The table of a slotted air cylinder slides on top of the tube and must not lift off. A keel, fixed to the table, runs inside the 25 mm bore. On each side of it a sliding piece is to bear under the bore's roof, with 0.05 mm of lift allowed. Shims over the table's slide bearings, picked at assembly in steps of 0.05 mm, set this lift.

Measured from the bore's axis and the middle plane, the keel has a ledge on each side: floor at 4 up, wall at 8 out, outer side at 10.5. It is 54 long. The wall is 2.7 thick and has two 3 mm through holes, 19 either side of the keel's middle and 6 up. The space behind it must stay free.

When the table hits a stop, one end of each piece takes up to 95 N upward and about 52 N sideways. Speed reaches 1 m/s in a greased bore. Yearly quantity: 40,000.

Acetal slides well on a greased anodised bore, and at 40,000 a year it is injection moulded.

The shoe is 52 mm long, 2.5 mm thick and 5 mm high. It stands on the ledge's floor, so the upward load goes straight into the keel and not through its pegs. Its face has the bore's radius, 12.5 mm, with the centre set 0.05 mm lower for the allowed lift.

The face touches the bore over an arc about 2.9 mm wide, sloping at roughly 50 degrees, so it holds the table down and centres it too. The two loads press it on with at most 95 / 0.64 + 52 / 0.77 = 216 N. If only the last 10 mm carries, that is 7.4 MPa.

Each end has a lead-in, 1.5 mm long and 0.5 mm deep. Two plain pegs, 3.1 mm in diameter, press into the 3 mm holes. They are 2.6 mm long and end just inside the wall.

The part in build123d (millimetres):

```python
"""Yoke shoe. Its origin is on the bore's axis; its face has the bore's radius, with a lead-in at each end."""

from build123d import *

BORE = 25
AXIS_Z = 19
MOUTH = 0.25
KEEL_W = 21
SHOE_L, SHOE_Y, SHOE_Z, SHOE_TOP_Z, SHOE_LEAD, SHOE_PEG_X, SHOE_PEG_Z, SHOE_PEG_L = 52, 8, 23, 28, (1.5, 0.5), 19, 25, 2.6
TABLE_LIFT = 0.05
PEG_D = 3
PEG_PRESS = 0.1
BARB_L = 0.8
BARB_BITE = 0.22


def facing(way, *points):
    """Planes at these points of a face that looks that way; here, the roots of the pegs."""
    return [Plane(p, z_dir=way) for p in points]


def both_sides(half):
    """A symmetric outline from its right half."""
    return half + [(-y, z) for y, z in reversed(half)]


def peg(root, length, barbed=True):
    """A pressed peg, with a barb at its tip or plain; it stands out of that plane."""
    shank, lead = (PEG_D + PEG_PRESS) / 2, length - BARB_L
    crest = [(lead, (PEG_D + BARB_BITE) / 2)] if barbed else []
    with BuildPart() as pin:
        with BuildSketch(Plane(root.origin, x_dir=root.z_dir, z_dir=root.x_dir)):
            Polygon((0, 0), (length, 0), (length, PEG_D / 2 - MOUTH), *crest, (lead, shank), (0, shank), align=None)
        revolve(axis=Axis(root.origin, root.z_dir))
    return pin.part


end, (lead, drop) = SHOE_L / 2, SHOE_LEAD
with BuildPart() as shoe:
    with Locations((0, SHOE_Y, SHOE_Z - AXIS_Z)):
        Box(SHOE_L, KEEL_W / 2 - SHOE_Y, SHOE_TOP_Z - SHOE_Z, align=(Align.CENTER, Align.MIN, Align.MIN))
    with BuildSketch(Plane.XY.offset(-TABLE_LIFT)):
        Polygon(*both_sides([(end, 0), (end, BORE / 2 - drop), (end - lead, BORE / 2)]), align=None)
    revolve(axis=Axis((0, 0, -TABLE_LIFT), (1, 0, 0)), mode=Mode.INTERSECT)
    for root in facing((0, -1, 0), *[(s * SHOE_PEG_X, SHOE_Y, SHOE_PEG_Z - AXIS_Z) for s in (-1, 1)]):
        add(peg(root, SHOE_PEG_L, barbed=False))

result = shoe.part
```
